- Closes the front of a robot's forearm tube and holds the bearing and seal of the rolling shaft inside.
- Datum: the tube's machined end face, on the roll axis; distances run forward.
- Tube: 108 mm outside, 84 mm H7 bore 7 mm deep, six M4 threads on a 96 mm circle.
- Bearing: 60 × 78 × 10 mm, from 8 to 18 mm. A reducer at the far end locates the shaft, so the outer ring must be free to move endwise.
- Seal: 60 × 80 × 8 mm, in front of the bearing.
- The rolling part of the arm, 106 mm across, begins at 45 mm.
- A 6 mm cable-guide rod is bonded in from above at 28 mm.
- Zeroing: a 4 mm gauge pin must stand on the outside near the front seam, in line with a second one in the rolling part, which stands at 51 mm, 10° up from the left side.
- Radial load about 830 N in an emergency stop. Spatter outside. 300 a year.

Everything that matters here is concentric, so the ring is turned from thick 6061-T6 tube. The spigot, bearing seat and seal seat share one axis.

An 84 mm spigot, 6 mm long, centres it in the forearm. The 78 mm bearing seat starts inside that spigot and ends at 19 mm, which leaves the outer ring 1 mm to float. A land of 72 mm bore separates it from the seal's 80 mm pocket, 9 mm deep, at the front.

The outside matches the tube at 108 mm. The ring ends at 43 mm, so a 2 mm gap remains to the rolling part.

Six M4 screws sit in counterbores 27 mm deep and clamp 16 mm of metal. The rod's hole is 6.1 mm wide and 13 mm deep, and stops 5 mm short of the land's bore. The gauge hole is reamed 4 mm deep, 10° round from the left side, clear of the nearest screw.

The part in CadQuery (millimetres):

```python
"""Bearing ring, turned about Z: the tube's end face is z = 0, +Z is forward, +Y up and +X the robot's left.

MOUTH_X, J4_BEARING_X, RING_TO and the first figures in LOOP_LEGS count forward from the elbow's axis, 412 behind that face.
"""

import cadquery as cq

SLIP = 0.04  # comes off every made spigot
FLOAT = 1  # end room of a support bearing's outer ring: the reducer locates the shaft
CLEAR = {3: 3.4, 4: 4.5, 5: 5.5, 6: 6.6, 8: 9, 10: 11, 12: 13.5, 16: 18}
COUNTERBORE = {3: 6, 4: 8, 5: 9.5, 6: 11, 8: 15, 10: 18, 12: 20, 16: 32}
HSS_POINT = 0.3  # height of a 118 degree drill point, by its diameter


def master_hole(radius, degrees, z, size=4, depth=4):
    """At a wrist axis' zero, two of these stand in line across its seam and take a two-pin gauge."""
    point = depth + HSS_POINT * (size - 0.2)
    return (
        cq.Workplane("XY", origin=(radius, 0, z))
        .polyline([(0, 0), (0, size / 2), (-depth, size / 2), (-depth, size / 2 - 0.1), (-point, 0)])
        .close()
        .revolve(360, (0, 0, 0), (1, 0, 0))
        .rotate((0, 0, 0), (0, 0, 1), degrees)
    )


MOUTH_X = 412
TUBE_R = 54
LOOP_D = 6
LOOP_LEGS = [(384, 18), (440, 0)]
J4_BEARING_X = 420
RING_TO = 455
RING_L, RING_SEAT = RING_TO - MOUTH_X, J4_BEARING_X + 10 + FLOAT - MOUTH_X
RING_PROFILE = [
    (39, -6),
    (42 - SLIP / 2, -6),
    (42 - SLIP / 2, 0),
    (TUBE_R, 0),
    (TUBE_R, RING_L),
    (40, RING_L),
    (40, RING_L - 9),
    (36, RING_L - 9),
    (36, RING_SEAT),
    (39, RING_SEAT),
]
RING_LOOP_SEAT = (
    cq.Workplane("XZ", origin=(0, TUBE_R, LOOP_LEGS[1][0] - MOUTH_X))
    .circle((LOOP_D + 0.1) / 2)
    .extrude(13)
)
RING_MASTER = master_hole(TUBE_R, 10, RING_L - 16)

body = cq.Workplane("XZ").polyline(RING_PROFILE).close().revolve(360, (0, 0, 0), (0, 1, 0))
body = body.faces("<Z").edges("%CIRCLE").chamfer(0.5)
body = body.edges("%CIRCLE").edges(cq.selectors.RadiusNthSelector(-1)).chamfer(0.8)
body = body.faces(">Z").edges("%CIRCLE").edges(cq.selectors.RadiusNthSelector(0)).chamfer(0.8)

result = (
    body.faces(">Z")
    .workplane(origin=(0, 0, 0))
    .polarArray(96 / 2, 0, 360, 6)
    .cboreHole(CLEAR[4], COUNTERBORE[4], RING_L - 16)
    .cut(RING_LOOP_SEAT)
    .cut(RING_MASTER)
)
```
